This part fixes a two-slot server card to the chassis and lets its air out. Sizes in mm: x from the board's front edge, y from its gold edge, z from its top face.

- Standard PCIe face: outside at x -1.9, y -15.16 to 104.86, z -3.3 to 35.44; sheet 0.86; the next card's bracket begins at z 37.34. Two tips 10.2 wide, centred at z 5.91 and 26.23.
- Flange at the top, its underside at y 104.86, 11.4 forward, z -6.47 to 32.9; 6-32 screws at x -6.98, z -3.3 and 17.02; locating notches 4.4 wide at z 3.1 and 23.42.
- Board's back at z -1.57, with M3 screws at x 8.6, y 9.5 and 99.5.
- Two ports, 19.25 x 9.4 at y 28.75 and 51.25, z 5, with 0.55 round each for contact springs.
- Jack 16 x 13.3 at y 86, z 6.65; sockets Ø3.5 at y 64.9 and 71.7, z 2.8; lights at y 7.9 and 13.2, z 0.5.
- At least 1,000 mm² open to air.
- 50,000 a year.

The standard fixes the face, tips and flange; what is left to choose is how it stays stiff, holds the board and breathes. DC01 steel, 0.86 mm, from a progressive die and then nickel-plated, folds and taps well.

Lips along both long edges stiffen a face that is nearly half holes. Two ears continue the lower lip, step up by 0.87 mm and lie against the board's back. The sheet alone would give an M3 screw under two turns, so each hole is drawn into a collar, 1.86 mm long in all, for nearly four.

Vents of 4.3 x 3.7 mm at 5.3 x 4.65 mm pitch, with smaller ones over the ports and round the sockets, open about 1,200 mm². The webs between them stay wider than the sheet is thick, so they can be punched. The reliefs at the ends of the lips stop 0.5 mm past the bend, which leaves 0.89 mm to the first and last vents of the top row; at 0.75 mm past it only 0.64 mm would be left, less than the sheet's 0.86.

Port windows keep the 0.55 mm that the contact springs need; jack and sockets get 0.4 mm all round. Edges that a hand meets are broken by 0.2 mm.

The model, in FreeCAD:

```python
"""Bracket."""

import math
import FreeCAD as App
import Part
from FreeCAD import Vector

CARD_T = 1.57
FIX_X = 8.6
FIX_YS = (9.5, 99.5)
FIX_M = 3
JACK_Y = 86
JACK = (25.7, 16, 13.3)
COAX_YS = (64.9, 71.7)
COAX_Z = 2.8
COAX_D = 3.5
LED_YS = (7.9, 13.2)
BR_T, BR_R, BR_X, BR_Z0 = 0.86, 0.7, -1.9, -3.3  # sheet, inside radius, outer face, lower edge
BR_BREAK = 0.2  # the cut edges that a hand meets are brushed off so far
SLOT_PITCH, SLOT_W, BR_L, TIP_W, TIP_R = 20.32, 18.42, 120.02, 10.2, 0.8
BR_Z1 = BR_Z0 + SLOT_PITCH + SLOT_W
FLANGE_Y, FLANGE_L = 104.86, 11.4
TIP_Y, NECK_Y = FLANGE_Y - BR_L, FLANGE_Y - 112.75
TAPER = (SLOT_W - TIP_W) / 2
JOG_Y, FLANGE_Z = 99.5, (BR_Z0 - 3.17, BR_Z1 - 2.54)  # the flange is set off toward the board's back
CHASSIS_X, CHASSIS_ZS, CHASSIS_SLOT = BR_X - 5.08, (BR_Z0, BR_Z0 + SLOT_PITCH), (5.8, 4.42)  # the chassis's two 6-32 screws
NOTCH_ZS, NOTCH_W, NOTCH_L = [z + 6.4 for z in CHASSIS_ZS], 4.4, 4.3
LIP_X, TOP_LIP, LOW_LIP, RELIEF = 1.8, (2, JOG_Y), (3, JOG_Y), (0.9, 0.5)  # a relief's width, and its depth past the bend: the end vents are near
LIP_Z = BR_Z1 + BR_T
FIX_EARS, FIX_EAR_END, JOGGLE_X, JOGGLE, COLLAR_H = ((5, 18), (85, JOG_Y)), 13, 3.6, 30, 1
FIX_TOE = (5.7, 103.5)  # past its joggle the far ear widens round its screw
VENT, VENT_PITCH, VENT_Y, VENT_COLUMNS, VENT_R = (4.3, 3.7), (5.3, 4.65), 2.6, 19, 0.45
VENT_Z, LOW_VENT_Z, LED_HOLE_Z, LED_HOLE_D, WINDOW_PLAY = 31.5, 11.2, 0.5, 1.4, 0.4
COAX_VENT_Y, COAX_VENT_W, COAX_VENT_PITCH = 69.5, 4.2, 5.1  # midway between the windows of port and jack
BR_MID = BR_X + BR_T / 2
JOGGLE_RISE = -CARD_T - BR_T - BR_Z0
BR_SECTION = [(LIP_X, LIP_Z - BR_T / 2), (BR_MID, LIP_Z - BR_T / 2), (BR_MID, BR_Z0 + BR_T / 2), (JOGGLE_X, BR_Z0 + BR_T / 2),
              (JOGGLE_X + JOGGLE_RISE / math.tan(math.radians(JOGGLE)), -CARD_T - BR_T / 2), (FIX_EAR_END, -CARD_T - BR_T / 2)]
BR_PROFILE = [(BR_MID, TIP_Y), (BR_MID, FLANGE_Y + BR_T / 2), (BR_X - FLANGE_L, FLANGE_Y + BR_T / 2)]
PORT_YS = (28.75, 51.25)
PORT_W = 18.65
PORT_H = 8.8
CAGE_T = 0.3
CAGE_W, CAGE_H = PORT_W + 2 * CAGE_T, PORT_H + 2 * CAGE_T
CARD_SLOT_Z = 3.5
SLOT_OVER_FLOOR = 2.9  # QSFP: the middle of the connector's card slot, over the port cage's floor
STANDOFF = CARD_SLOT_Z - SLOT_OVER_FLOOR - CAGE_T  # from the board to the underside of the port cage's floor
SHIELD_ARCH = 0.75
SHIELD_PRESS = 0.2
X, Y, Z = Vector(1, 0, 0), Vector(0, 1, 0), Vector(0, 0, 1)


def along(shape, axis):
    """The straight edges of a shape that run along an axis."""
    return [edge for edge in shape.Edges
            if isinstance(edge.Curve, Part.Line) and edge.Curve.Direction.cross(axis).Length < 1e-4]


def slot(middle, length, width, way):
    """An upright slot with round ends, from its middle, overall length, width and the way through the sheet."""
    up, top = Z * ((length - width) / 2), Z * (length / 2)
    side = way.cross(Z).normalize() * (width / 2)
    edges = [
        Part.LineSegment(middle + side - up, middle + side + up),
        Part.Arc(middle + side + up, middle + top, middle - side + up),
        Part.LineSegment(middle - side + up, middle - side - up),
        Part.Arc(middle - side - up, middle - top, middle + side - up),
    ]
    return Part.Face(Part.Wire([edge.toShape() for edge in edges])).extrude(way)


def bent(line, way, t, r):
    """A bent sheet, from the middle line of its edge view, the way across it, thickness and inside radius."""
    normal = Vector(way).normalize()
    edges = []
    for points in (line, line[::-1]):  # along one side, then back along the other
        runs = [(b - a).normalize() for a, b in zip(points, points[1:])]
        sides = [normal.cross(run) * (t / 2) for run in runs]
        at = points[0] + sides[0]
        for p, run0, run1, side0, side1 in zip(points[1:], runs, runs[1:], sides, sides[1:]):
            half = run0.getAngle(run1) / 2
            reach = (r + t / 2) * math.tan(half)
            centre = p + (run1 - run0).normalize() * ((r + t / 2) / math.cos(half))
            a, b = p - run0 * reach + side0, p + run1 * reach + side1
            crest = centre + (p - centre).normalize() * (a - centre).Length
            edges += [Part.LineSegment(at, a), Part.Arc(a, crest, b)]
            at = b
        end = points[-1] + sides[-1]
        edges += [Part.LineSegment(at, end), Part.LineSegment(end, points[-1] - sides[-1])]
    return Part.Face(Part.Wire([edge.toShape() for edge in edges])).extrude(way)


def bracket_tips():
    """The two tips in y and z, from the top edge down."""
    tip = [(NECK_Y + TAPER, 0), (NECK_Y, TAPER), (TIP_Y, TAPER), (TIP_Y, SLOT_W - TAPER), (NECK_Y, SLOT_W - TAPER), (NECK_Y + TAPER, SLOT_W)]
    return [(y, BR_Z1 - k * SLOT_PITCH - z) for k in (0, 1) for y, z in tip]


def bracket_face():
    """The flat face, as far as its bends."""
    low, high = ([(JOG_Y, z), (JOG_Y + z - to, to), (FLANGE_Y - BR_R, to)] for z, to in zip((BR_Z0, BR_Z1), FLANGE_Z))
    outline = [Vector(BR_X, y, z) for y, z in bracket_tips() + low + high[::-1]]
    face = Part.Face(Part.makePolygon(outline + outline[:1])).extrude(X * BR_T)
    face = face.makeFillet(TIP_R, [edge for edge in along(face, X) if edge.CenterOfMass.y < 0])
    bend = BR_R + BR_T
    for (y0, y1), z in ((TOP_LIP, LIP_Z), (LOW_LIP, BR_Z0)):
        face = face.cut(Part.makeBox(BR_T, y1 - y0, 2 * bend, Vector(BR_X, y0, z - bend)))
        for y in (y0 - RELIEF[0] / 2, y1 + RELIEF[0] / 2):
            face = face.cut(slot(Vector(BR_X, y, z), 2 * (bend + RELIEF[1]), RELIEF[0], X * BR_T))
    return face.removeSplitter()


def bracket_windows():
    """Vents and port openings: their places in y and z, width, height."""
    column = [VENT_Y + k * VENT_PITCH[0] for k in range(VENT_COLUMNS)]
    row = [LOW_VENT_Z - k * VENT_PITCH[1] for k in range(3)]
    over_coax = [COAX_VENT_Y + k * COAX_VENT_PITCH for k in (-1, 0, 1)]
    gap = 2 * (SHIELD_ARCH - SHIELD_PRESS)
    vents = ([(y, VENT_Z - k * VENT_PITCH[1]) for y in column for k in range(3)] + [(y, z) for y in (column[0], column[-1]) for z in row]
             + [(y, z) for y in column[1:3] for z in row[:2]])
    return [(vents, *VENT),
            ([(y, row[2] + 1.1) for y in column[1:3]], VENT[0], 1.5),
            ([(y, row[0]) for y in over_coax], COAX_VENT_W, VENT[1]),
            ([(y, row[1] + 0.6) for y in over_coax], COAX_VENT_W, 2.5),
            ([(y + (k - 1.5) * VENT_PITCH[0], row[0] + 0.9) for y in PORT_YS for k in range(4)], VENT[0], 1.9),
            ([(y, STANDOFF + CAGE_H / 2) for y in PORT_YS], CAGE_W + gap, CAGE_H + gap),
            ([(JACK_Y, JACK[2] / 2)], JACK[1] + 2 * WINDOW_PLAY, JACK[2] + 2 * WINDOW_PLAY)]


def bracket_holes():
    """Port lights and timing sockets: their places in y and z, diameter."""
    return [([(y, LED_HOLE_Z) for y in LED_YS], LED_HOLE_D), ([(y, COAX_Z) for y in COAX_YS], COAX_D + 2 * WINDOW_PLAY)]


bracket = bracket_face()

# Flange: an open slot and a hole for the chassis's screws, and two locating notches
flange = bent(
    [Vector(x, y, FLANGE_Z[0]) for x, y in [(BR_MID, FLANGE_Y - BR_R - 0.05)] + BR_PROFILE[1:]],
    Z * (FLANGE_Z[1] - FLANGE_Z[0]), BR_T, BR_R
)
bracket = bracket.fuse(flange).removeSplitter()
bracket = bracket.makeFillet(
    TIP_R, [edge for edge in along(bracket, Y) if edge.CenterOfMass.x < BR_X - FLANGE_L + 0.01]
)
notches = []
for z in NOTCH_ZS:
    notch = Part.makeBox(2 * NOTCH_L, BR_T, NOTCH_W, Vector(BR_X - FLANGE_L - NOTCH_L, FLANGE_Y, z - NOTCH_W / 2))
    notches.append(notch.makeFillet(TIP_R, along(notch, Y)))
open_slot = slot(
    Vector(CHASSIS_X, FLANGE_Y, FLANGE_Z[0]),
    2 * (CHASSIS_ZS[0] - FLANGE_Z[0]) + CHASSIS_SLOT[0], CHASSIS_SLOT[1], Y * BR_T
)
screw_hole = slot(Vector(CHASSIS_X, FLANGE_Y, CHASSIS_ZS[1]), *CHASSIS_SLOT, Y * BR_T)
bracket = bracket.cut(notches + [open_slot, screw_hole]).removeSplitter()

# Broken edges round the flange and the tips
bracket = bracket.makeChamfer(
    BR_BREAK,
    [edge for edge in bracket.Edges if edge.BoundBox.YLength < 0.01 and edge.CenterOfMass.x < BR_X - BR_T]
)
bracket = bracket.makeChamfer(
    BR_BREAK,
    [edge for edge in bracket.Edges if edge.BoundBox.XLength < 0.01 and edge.CenterOfMass.y < 0]
)

# Two ears under the board
low_z = BR_Z0 + BR_T / 2
ears = [
    bent([Vector(x, y0, z) for x, z in [(0, low_z)] + BR_SECTION[3:]], Y * (y1 - y0), BR_T, BR_R)
    for y0, y1 in FIX_EARS
]
toe = Part.makeBox(
    FIX_EAR_END - FIX_TOE[0], FIX_TOE[1] - JOG_Y, BR_T, Vector(FIX_TOE[0], JOG_Y, -CARD_T - BR_T)
)
ears = toe.multiFuse(ears).removeSplitter()
ears = ears.makeFillet(TIP_R, [edge for edge in along(ears, Z) if edge.CenterOfMass.x > FIX_EAR_END - 0.01])
ears = ears.makeChamfer(BR_BREAK, [edge for edge in along(ears, Y) if edge.CenterOfMass.x > FIX_EAR_END - 0.01])

# Stiffening lips; the lower one carries the ears
middle = (BR_MID, BR_Z0 + SLOT_W)
for line, (y0, y1) in ((BR_SECTION[:2] + [middle], TOP_LIP), ([middle, BR_SECTION[2], (LIP_X, low_z)], LOW_LIP)):
    lip = bent([Vector(x, y0, z) for x, z in line], Y * (y1 - y0), BR_T, BR_R)
    lip = lip.makeChamfer(BR_BREAK, [edge for edge in along(lip, Y) if edge.CenterOfMass.x > LIP_X - 0.01])
    bracket = bracket.fuse(lip).removeSplitter()
bracket = bracket.multiFuse(ears.Solids).removeSplitter()

# drawn and tapped collars
collars, bores = (
    [Part.makeCylinder(d / 2, BR_T + COLLAR_H, Vector(FIX_X, y, -CARD_T), -Z) for y in FIX_YS]
    for d in (FIX_M + BR_T, FIX_M)
)
bracket = bracket.multiFuse(collars).removeSplitter().cut(bores)

# Vents and openings, with broken edges
openings = []
for places, w, h in bracket_windows():
    for y, z in places:
        window = Part.makeBox(BR_T, w, h, Vector(BR_X, y - w / 2, z - h / 2))
        openings.append(window.makeFillet(VENT_R, along(window, X)))
for places, d in bracket_holes():
    openings += [Part.makeCylinder(d / 2, BR_T, Vector(BR_X, y, z), X) for y, z in places]
bracket = bracket.cut(openings)
sides = sorted(bracket.Faces, key=lambda face: face.Area)[-2:]
rims = [edge for side in sides for wire in side.Wires if not wire.isSame(side.OuterWire) for edge in wire.Edges]
bracket = bracket.makeChamfer(BR_BREAK, rims)

result = bracket
Part.show(result)
```
